Please design the lid of the battery bay in a toy robot's controller. Toy rules want it opened only with a tool, and its screws must stay with it.

Datum is the ledge round the bay, which the lid's inner face rests on. The bay's opening is 38.3 × 68.9 mm. The ledge lies 1.8 mm deep in the case's flat underside, and its recess will be cut to your outline. Four pan-head screws sit at (±23, ±22) from the bay's centre: thread 2.2 mm, with a waist 1.5 mm across and 7 mm long under the head. The pack, two round cells side by side, is 37.4 mm wide, 68 mm long and 19 mm high, with 9.5 mm radius at its long edges; it rests on the lid with 96 g.

Below the case's underside 4 mm is free on the robot, screw heads included; to change the pack, the controller is taken off the robot first. 20,000 a year.

The screws decide the details. Each hole is 2.5 mm wide from the inside but ends in a lip, 0.8 mm thick, with a bore of 1.8 mm. The 2.2 mm thread cuts its way through once, at assembly; after that the lip runs on the 1.5 mm waist and the screw can't fall out. ABS is soft enough to be cut like this and tough enough to keep the thread back.

The plate is 40.6 × 71.6 mm, so it overlaps the opening by more than 1 mm all round, and four rounded ears reach out to the screws. It is 2.4 mm thick and stands 0.6 mm proud of the case.

A flat plate this long would bow between its screws. Two ribs, 4.5 mm high and 1.3 mm wide, run along it where the round cells leave the bay's corners empty, so they cost no height. Everything draws in one direction: a simple injection mould.

CAD program (CadQuery, mm):

```python
"""Battery cover. Two ribs stiffen it, in the bay's corners beside the round cells. Each screw cuts its way through a lip, which then keeps it by its waist.
Z = 0 is the case's underside and Z runs into the bay; the inner face lies on the ledge at Z = 1.8."""

import math
import cadquery as cq

DRAFT = 0.7
SMALL_SCREW = 2.5
BATTERY = (37.4, 68, 19)
COVER_SCREWS = [(x, y) for x in (-23, 23) for y in (-22, 22)]
COVER_T = 1.8
COVER_PROUD, COVER_RIB, COVER_LIP = 0.6, (1.3, 4.5), (1.8, 0.8)  # the ribs' width and height; the bore and thickness of the lip that keeps each screw

(wide, high), (bore, lip) = COVER_RIB, COVER_LIP

plate = (
    cq.Workplane("XY", origin=(0, 0, -COVER_PROUD))
    .rect(BATTERY[0] + 3.2, BATTERY[1] + 3.6)
    .extrude(COVER_PROUD + COVER_T)
    .edges("|Z")
    .fillet(2)
)
ears = (
    cq.Workplane("XY", origin=(0, 0, -COVER_PROUD))
    .pushPoints([(x - math.copysign(3, x), y) for x, y in COVER_SCREWS])
    .slot2D(6 + 7, 7)
    .extrude(COVER_PROUD + COVER_T)
)
ribs = (
    cq.Workplane("XY", origin=(0, 0, COVER_T))
    .rarray(BATTERY[0] + 0.4 - wide, 1, 2, 1)
    .rect(wide, BATTERY[1] - 2)
    .extrude(high, taper=DRAFT)
)

cover = (
    plate.union(ears)
    .union(ribs)
    .copyWorkplane(cq.Workplane("XY", origin=(0, 0, COVER_T)))
    .pushPoints(COVER_SCREWS)
    .cboreHole(bore, SMALL_SCREW, COVER_PROUD + COVER_T - lip)
)

result = cover
```
